- Connects a toy car's axle to its chassis. It is the only part that holds the axle sideways. Two a car, 200,000 a year.
- Datum: the chassis pivot, a cross axis. The axle's joint centre lies 42.4 mm away, square to it.
- Chassis end: two half-round seats close from above and below. They are 4.6 mm wide, in ribs from 5.2 to 8.2 mm either side of the middle; beyond them it is open to 13 mm out. Between the ribs there is a 6.8 mm round relief. The arm leaves through a notch in the chassis's end wall, 9.6 mm wide at the axis and 8.3 mm at its sill, 10.5 mm lower.
- Axle end: a ball socket 6.85 mm across. Its mouth, toward the chassis, narrows to about 4.6 mm at the ball.
- Motion: 23 degrees at the chassis; at the axle also 10 degrees of roll each way.
- Loads: 5 N sideways at the ball when the car slides; 33 N along the link when someone leans on the car.
- Dust and knocks.

Sideways, this link is a cantilever: 5 N at the ball makes 5 x 42.4 = 212 N mm at the chassis. The arm therefore widens from 3.4 mm behind the ball to 7.8 mm at the pivot. Pockets above and below leave an H section with 1.6 mm flanges at the sides, where they resist that bending. Stress at the root is about 4 MPa, which leaves plenty for knocks.

At the chassis end, 4.4 mm trunnions reach 8.5 mm to each side. A 6.2 mm hub between them fits between the ribs with 0.2 mm a side, so its faces take the side thrust. The split seats trap it without a screw.

At the axle end a 6.6 mm ball allows swing and roll together. The neck behind it is slim enough to pass the socket's mouth.

Nylon, PA6, is tough and slides well in plastic seats. The mould parts through arm, trunnions and ball, so the pockets draw straight. Small cores in the ball keep it from sinking.

The model, in FreeCAD:

```python
"""Upper link. From its trunnion at the origin along y. It alone holds the axle sideways, so it grows to an H section toward the chassis."""

import math
import FreeCAD as App
import Part
from FreeCAD import Vector

DRAFT = 1.0
WHEELBASE = 198.0
AXLE_Z = 39.7
TOWER_TOP = 18.6
CAP_Y = -24.6
JOINT_Z = 84.5      # where the chassis's upper and lower seats meet
UPPER_LOW, UPPER_TOP = Vector(0, WHEELBASE / 2 + CAP_Y, AXLE_Z + TOWER_TOP), Vector(0, 41.0, JOINT_Z)
KNUCKLE_D = 6.6
TRUNNION_D = 4.4
TRUNNION_X = 8.5
HUB_X = 5.0
LINK_HUB_D = 6.2
LINK_SECTIONS, LINK_FLANGE = [(1, 3.4, 3.2), (3, 3.6, 3.5), (8, 4.2, 4.9), (19, 5.2, 7.0), (38.5, 7.8, 7.0)], 1.6      # from the ball: place, width, depth


def tan(degrees):
    return math.tan(math.radians(degrees))


def both_sides(corners):
    """The right half of an outline, closed by its mirror image."""
    return [*corners, *((-x, y) for x, y in reversed(corners))]


def prism(corners, z0, z1, draft=DRAFT):
    """A symmetric trapezoid, given by its two right corners, at z0 that narrows by its draft toward z1."""
    (x0, y0), (x1, y1) = corners
    slope = (x1 - x0) / (y1 - y0)
    wires = []
    for z, inset in ((z0, 0), (z1, abs(z1 - z0) * tan(draft))):
        side = inset * math.hypot(1, slope)
        right = [(x0 + slope * inset - side, y0 + inset), (x1 - slope * inset - side, y1 - inset)]
        points = [Vector(x, y, z) for x, y in both_sides(right)]
        wires.append(Part.makePolygon(points + points[:1]))
    return Part.makeLoft(wires, True, True)


def rod(a, b, d, end_d=None):
    """A cylinder from a to b, or a cone that ends at end_d."""
    a, b = Vector(*a), Vector(*b)
    axis = b - a
    if end_d:
        return Part.makeCone(d / 2, end_d / 2, axis.Length, a, axis)
    return Part.makeCylinder(d / 2, axis.Length, a, axis)


def post(x, y, z0, z1, d, draft=DRAFT):
    """A round boss or pocket that narrows by its draft from z0 toward z1."""
    return rod((x, y, z0), (x, y, z1), d, d - 2 * abs(z1 - z0) * tan(draft) if draft else None)


def ball(at, d):
    sphere = Part.makeSphere(d / 2)
    turn = App.Rotation(Vector(1, 0, 0), 20) * App.Rotation(Vector(0, 1, 0), 35)
    sphere.Placement = App.Placement(Vector(*at), turn)
    return sphere


def section(y, x, z):
    edge = x - z * tan(DRAFT)
    points = [Vector(u, y, v) for u, v in both_sides([(edge, -z), (x, 0), (edge, z)])]
    return Part.makePolygon(points + points[:1])


length = (UPPER_LOW - UPPER_TOP).Length
rows = [*((length - s, wide / 2, deep / 2) for s, wide, deep in LINK_SECTIONS), (0, LINK_SECTIONS[-1][1] / 2, 3.0)]
link = Part.makeLoft([section(*row) for row in rows], True, True)
link = link.multiFuse([
    ball((0, length, 0), KNUCKLE_D),
    rod((-TRUNNION_X, 0, 0), (TRUNNION_X, 0, 0), TRUNNION_D),
    rod((-HUB_X, 0, 0), (HUB_X, 0, 0), LINK_HUB_D),
]).removeSplitter()

# Pockets above and below, and cores in the ball
pocket = [(rows[-1][1] - LINK_FLANGE, -1.2), (0.6, length - 12)]
for s in (1, -1):
    link = link.cut(prism(pocket, 4 * s, 0.9 * s))
for s in (1, -1):
    link = link.cut(post(0, length, s * KNUCKLE_D / 2, 0.7 * s, 2.6, 3))

result = link.removeSplitter()
Part.show(result)
```
